A small forward-looking camera hangs under the nose plate of an underwater vehicle, and this part carries it. The stainless plate has two M6 threads, 56 mm apart across the vehicle; the point midway between them on the underside is the datum.

The camera has an anodised aluminium barrel of 38 mm diameter, straight for 23 mm. The middle of that length lies 53 mm aft and 73 mm below the datum, with the camera looking ahead and 35° down. It weighs about 2 N, but a hand or a snagged line may pull 50 N at its front rim, 38 mm ahead. It must come out forwards without removing the hanger. Sea water; aluminium and stainless steel stay apart; 20 a year.

Stiffness against a careless hand matters more here than the camera's weight. Pulled with 50 N at the rim, the foot sees up to 50 × 119 mm = 6.0 N m. A strut 28 mm thick there stays at 3 MPa. It tapers towards the camera, where it must join a small ring: it is 19 mm thick at the ring's outside, and would reach 16 mm only on the ring's axis.

Nylon separates the two metals. The ring stands at a slant to the foot, and only 20 are made a year, so the piece is sintered from PA12 powder with no tooling.

The foot is an oval, 78 × 30 mm and 8.4 thick, with two 6.6 mm holes. The ring is 20 mm wide, so it stays on the straight part of the barrel, and has a 6 mm wall. A 3 mm slit with an M5 screw through its ears clamps the camera; loosened, it lets the barrel slide out ahead.

CAD program (build123d, mm):

```python
"""Pilot hanger, built upside down: the origin is the datum under the plate, z points down and y ahead."""

from collections import namedtuple
from build123d import *

UP = (Align.CENTER, Align.CENTER, Align.MIN)
SIDES = (1, -1)
CLEAR = {2: 2.4, 3: 3.4, 4: 4.5, 5: 5.5, 6: 6.6, 8: 9}  # ISO 273 clearance holes
WASHER = 1.6  # thickness of the M6 washers
TOP_Z = 805
PLATE = 6
GUSSET_Z = TOP_Z - PLATE / 2
NOSE_FOOT_Y = -388
NOSE_PITCH = 56
RING_WALL = 6
RING_PLAY = 0.35
FOOT_T = 10 - WASHER
FOOT_RIM = 11
EAR = 14
EAR_T = 17
POST_SLIT = 3
Housing = namedtuple("Housing", "body barrel bezel lip window thick bore length floor tail cord cone throat screw pitch port anode")
PILOT = Housing(body=38, barrel=38, bezel=46, lip=3, window=34, thick=8, bore=26, length=58, floor=12, tail=32, cord=1.5, cone=0, throat=0, screw=2, pitch=19, port=-5.5, anode=(10, 0))
PILOT_AT, PILOT_DOWN, PILOT_GRIP, PILOT_RING_W = (-24, -366, 707), 35, -38, 20  # front rim's place in the vehicle (bow to -y, z up), degrees down, ring's place along the camera, ring's width


def facing(point, way):
    return Location(Plane(point, z_dir=way))


def pair(pitch):
    return [(side * pitch / 2, 0) for side in SIDES]


def ear_x(bore):
    return -bore / 2 - RING_WALL - EAR / 2 + 1


def oval_foot(pitch, width):
    with BuildSketch(mode=Mode.PRIVATE) as foot:
        SlotOverall(pitch + 2 * FOOT_RIM, width)
    return foot.sketch, pair(pitch)


def post(ring, bore, width, foot, holes, strut):
    """A foot for M6 screws on z = 0, a tapered strut, and a slit ring at the place given, with its ears toward that place's -x."""
    reach = ring.position - Vector(0, 0, FOOT_T / 2)
    with BuildPart() as piece:
        with Locations(facing((0, 0, FOOT_T / 2), reach)):
            Cone(strut[0] / 2, strut[1] / 2, reach.length, align=UP)
        split(bisect_by=Plane.XY.offset(1))
        extrude(foot, FOOT_T, dir=(0, 0, 1))
        with Locations(*holes):
            Cylinder(CLEAR[6] / 2, 2 * FOOT_T, mode=Mode.SUBTRACT)
        with Locations(ring):
            Cylinder(bore / 2 + RING_WALL, width)
            with Locations((ear_x(bore) + 2, 0)):
                Box(EAR + 4, EAR_T, width - 6)
            Cylinder((bore + RING_PLAY) / 2, 3 * width, mode=Mode.SUBTRACT)
            with Locations((ear_x(bore), 0)):
                Box(3 * EAR, POST_SLIT, width + 2, mode=Mode.SUBTRACT)
                Cylinder(CLEAR[5] / 2, EAR_T + 2, rotation=(90, 0, 0), mode=Mode.SUBTRACT)
    return piece.part


def looking(point, down):
    """The place of a camera whose bezel lies at the point, and which looks ahead and so many degrees down."""
    return Pos(*point) * Rot(90 + down, 0, 0)


PILOT_CAMERA = looking(PILOT_AT, PILOT_DOWN)
PILOT_FOOT, PILOT_RING = Pos(PILOT_AT[0], NOSE_FOOT_Y, GUSSET_Z) * Rot(180, 0, 0), PILOT_CAMERA * Pos(0, 0, PILOT_GRIP) * Rot(0, 0, 180)

result = post(PILOT_FOOT.inverse() * PILOT_RING, PILOT.barrel, PILOT_RING_W, *oval_foot(NOSE_PITCH, 30), (28, 16))
```
